A drone's petrol tank sits behind a bulkhead that stops 48 mm above the pod's parting plane, so that the top of the pod can lift away. Design the piece that closes the gap from there up to the removable back. It belongs to the back and leaves with it.

Measured from the parting plane and the centreline, the inside of the back is about 195 mm wide at 48 mm and 120 mm high in the middle. Two upright plates, 6 mm thick, run fore and aft through this station at 30 mm to each side. Their lower edges are at 62 mm, and they are lowered in from above.

Wing leads pass 56 mm to each side at 66 mm high, in grommets for a 20 mm hole. An aerial lead passes on the centreline at 106 mm, in a grommet for a 10 mm hole. All grommets suit a 6 mm panel. Fumes and damp are normal. 100 a year.

The grommets want a 6 mm panel, and the piece is flat, so I cut it by laser from 6 mm plywood and varnish it against damp and fuel. No tool is needed.

Its outer edge follows the inside of the back with room for glue. The lower edge is straight at 48.1 mm, so it comes down on the bulkhead's line without forcing the back up.

The two plates come from above, so their slots are open at the top: 6.2 mm wide, with the floor just under 62 mm. That leaves nearly 14 mm of plywood under each slot, which keeps the former in one piece until the back is bonded over it. The 20 mm lead holes clear the lower edge by 8 mm and the slots by 13 mm. The aerial's 10 mm hole sits in the tongue between the slots.

The part in build123d (millimetres):

```python
"""Middle former. It closes the fuel bulkhead up to the back."""

import functools
import math
from bisect import bisect
from itertools import accumulate
from build123d import *

BOND = 0.2  # glue line round formed skins and printed seats
LIP = 0.09  # half the glue line between an upper and a lower skin
PLY = 6
POD_NOSE, POD_END = -786, 310
POD_ROWS = [  # y, half width, height above and depth below the parting
    (POD_NOSE, 0, 0, 0), (-756, 41, 33, 30), (-690, 76, 62, 54), (-610, 100, 84, 73), (-520, 114, 100, 86),
    (-420, 120, 111, 94), (-290, 119, 118, 97), (-130, 110, 122, 97), (20, 103, 120, 97), (160, 97, 109, 97), (POD_END, 89, 88, 97)]
POD_FULLNESS = {1: 2.4, -1: 3.0}  # above and below; 2 would be an ellipse
POD_DRAFT = 3
POD_WALL = 1.5
NOSE_SEAM = -690
HATCH_SEAM, BACK_SEAM, COWL_SEAM = -382, -205, 160  # between the battery hatch, avionics hatch, back and cowl
FRAME_Y = dict(nose=NOSE_SEAM + PLY / 2, arch=HATCH_SEAM, wing=BACK_SEAM, fuel=-54, tank=COWL_SEAM - 1, firewall=POD_END - PLY / 2)
FORMER_Y = dict(front=FRAME_Y["wing"] + PLY, middle=FRAME_Y["fuel"], rear=FRAME_Y["tank"] - PLY)  # of the centre section, which unbolts and lifts off the tank
BULKHEAD_TOP = 48
HANGER_X, HANGER_LOW, HANGER_TAB = 30, 62, (76, 94)
FEED_HOLE = (56, 66)
AERIAL_HOLE = 106
GROMMET = (5.5, 10)
FEED_GROMMET = (15, 20)


def tan(degrees):
    return math.tan(math.radians(degrees))


def at(origin, z_dir=(0, 0, 1), x_dir=None):
    """The place with this origin and these axes."""
    return Plane(origin, x_dir=x_dir, z_dir=z_dir).location


def fair(rows, x):
    """The values at x of the natural cubic splines through rows (x, value, ...)."""
    steps = [b[0] - a[0] for a, b in zip(rows, rows[1:])]
    k = min(max(bisect([r[0] for r in rows], x) - 1, 0), len(steps) - 1)
    t, values = (x - rows[k][0]) / steps[k], []
    for column in list(zip(*rows))[1:]:
        rates = [(b - a) / h for a, b, h in zip(column, column[1:], steps)]
        bends = [0.0] * len(rows)
        for _ in range(20):
            for i in range(1, len(steps)):
                bends[i] = (6 * (rates[i] - rates[i - 1]) - steps[i - 1] * bends[i - 1] - steps[i] * bends[i + 1]) / (2 * (steps[i - 1] + steps[i]))
        values.append((1 - t) * column[k] + t * column[k + 1] - steps[k] ** 2 / 6 * t * (1 - t) * ((2 - t) * bends[k] + (1 + t) * bends[k + 1]))
    return values


def bow(y, half, high, fullness, draft=0.0):
    """Half an outline across y, from +x over the crown to -x; high is negative for the lower half."""
    lean = tan(draft) * abs(high)
    turns = [k * math.pi / 400 for k in range(401)]
    rise = [math.sin(t) ** (2 / fullness) if 0 < k < 400 else 0 for k, t in enumerate(turns)]
    fine = [Vector((half - lean * r) * math.copysign(abs(math.cos(t)) ** (2 / fullness), math.cos(t)), y, high * r) for t, r in zip(turns, rise)]
    run = [0, *accumulate((b - a).length for a, b in zip(fine, fine[1:]))]
    spots = [(bisect(run, s := run[-1] * k / 12) - 1, s) for k in range(1, 12)]
    points = [fine[0], *(fine[i] + (fine[i + 1] - fine[i]) * ((s - run[i]) / (run[i + 1] - run[i])) for i, s in spots), fine[-1]]
    ends = [Vector(-lean, 0, sense * high).normalized() * (run[-1] / 12) for sense in (1, -1)]
    return Edge.make_spline(points, ends, parameters=list(range(13)), scale=False)


@functools.cache
def pod_sizes(y, inset=0.0):
    """Half width, height and depth of the pod at y, inset from its outer face."""
    rows = [(math.sqrt(r[0] - POD_NOSE), *r[1:]) for r in POD_ROWS]
    here, next_ = (fair(rows, math.sqrt(v - POD_NOSE)) for v in (y, y + 0.1))
    return [a - inset * math.hypot(1, (b - a) / 0.1) for a, b in zip(here, next_)]


def cut(*solids):
    for solid in solids:
        add(solid, mode=Mode.SUBTRACT)


def outline(*corners):
    """A face through corners (x, y) or (x, y, radius), listed anticlockwise."""
    with BuildSketch() as sketch:
        Polygon(*[c[:2] for c in corners], align=None)
        for x, y, radius in (c for c in corners if len(c) == 3):
            fillet(sketch.vertices().sort_by_distance((x, y, 0))[0], radius)
    return sketch.face()


ACROSS = at((0, 0, 0), (0, -1, 0), (1, 0, 0))  # a sketch's x and y become x and z; its z points forward


def pod_section(y):
    """The outline of a plywood frame at y, inside the shells."""
    gap = BOND / 4 if y < HATCH_SEAM else 0.75 * BOND  # in the tapering nose, one edge only meets the shell
    half, up, down = map(min, zip(*(pod_sizes(y + side * PLY / 2, POD_WALL + gap) for side in (1, -1))))
    return Face(ACROSS.inverse() * Wire([bow(0, half, up + LIP, POD_FULLNESS[1], POD_DRAFT), bow(0, half, -down - LIP, POD_FULLNESS[-1], POD_DRAFT)]))


def slot(x0, x1, y0, y1):
    """The slot for a tab of these sizes."""
    play = BOND / 2
    return outline((x0 - play, y0 - play), (x1 + play, y0 - play), (x1 + play, y1 + play), (x0 - play, y1 + play))


def disc(d, x=0.0, y=0.0):
    return Face(Wire.make_circle(d / 2, Plane((x, y, 0))))


def flat_piece(blank, thick, *cutouts):
    with BuildPart() as piece:
        with BuildSketch():
            add(blank)
            cut(*cutouts)
        extrude(amount=thick, dir=(0, 0, 1))
    return piece.part


HANGER_SLOTS = [(x - PLY / 2, x + PLY / 2, *HANGER_TAB) for x in (-HANGER_X, HANGER_X)]

result = flat_piece(pod_section(FORMER_Y["middle"]), PLY, slot(-130, 130, -110, BULKHEAD_TOP), *[slot(x0, x1, HANGER_LOW, 130) for x0, x1, *_ in HANGER_SLOTS],
                  *[disc(FEED_GROMMET[1], side * FEED_HOLE[0], FEED_HOLE[1]) for side in (1, -1)], disc(GROMMET[1], 0, AERIAL_HOLE))
```
